Before a soft hand is cast, its flat mesh has to float in the middle of the mould. Please design the piece that holds it there. Ten go into each hand, so 100 a year.

Take the edge of the mould's pocket as datum. The pocket is 5 mm high. The mesh's edge stands 2 mm inside the datum; the mesh is PLA, 2 mm thick, with a closed rim at least 1 mm wide and pores behind it. Skin that is meant to be 1.5 mm thick over the mesh may come out no thinner than 1.3 mm.

The piece stays in the hand for good. Fresh platinum silicone is cast round it and must bond to it without a leak path, because the mesh is later melted at 200 °C inside the skin. The hand also bends in 78 °C water. The piece must stay on the mesh while the mould is shut.

Whatever holds the mesh becomes part of a skin that may not leak at 200 °C. I therefore use the same silicone, already cured. It is cut as a small U from 3 mm sheet and washed so that the fresh compound bonds.

The back of the U is 2 mm thick, which sets the mesh's edge 2 mm from the pocket. Its legs reach 2 mm over the mesh. The slot is 1.8 mm for a 2 mm mesh, so it grips by stretch, and a 0.3 mm lead at the mouth helps it on.

The U is 4.5 mm high and spreads to about 4.7 mm on the mesh. That leaves 0.15 mm to each plate: the mould shuts without squeezing it, and a skin of 1.5 mm can come out no thinner than the leg beside it, 1.35 mm as drawn. That is only 0.05 mm above the limit, and a cut in soft sheet can stray further. Both legs of each U are therefore measured optically before use, and a U with a leg under 1.3 mm is thrown out.

The model, in CadQuery:

```python
"""Spacer. A U that is pushed over the mesh's rim; its back, x = 0, bears on the edge of the mould's pocket."""

import cadquery as cq

MESH_T = 2
SKIN = 1.5  # silicone on each face of the mesh
HAND_T = MESH_T + 2 * SKIN
MARGIN = 2  # silicone round the edge of the mesh
SPACER_W, SPACER_GRIP, SPACER_SLOT, SPACER_LEAD = 3, 2, MESH_T - 0.2, 0.3
SPACER_H = HAND_T - 0.5  # spread by the mesh, it leaves 0.15 to each plate, the most by which a skin can come out thin

mouth, half = MARGIN + SPACER_GRIP, SPACER_SLOT / 2
spacer = (
    cq.Workplane("XY")
    .polyline([(0, 0), (MARGIN, 0), (MARGIN, half), (mouth - SPACER_LEAD, half), (mouth, half + SPACER_LEAD), (mouth, SPACER_H / 2), (0, SPACER_H / 2)])
    .close()
    .extrude(SPACER_W)
    .mirror("XZ", union=True)
)

result = spacer
```
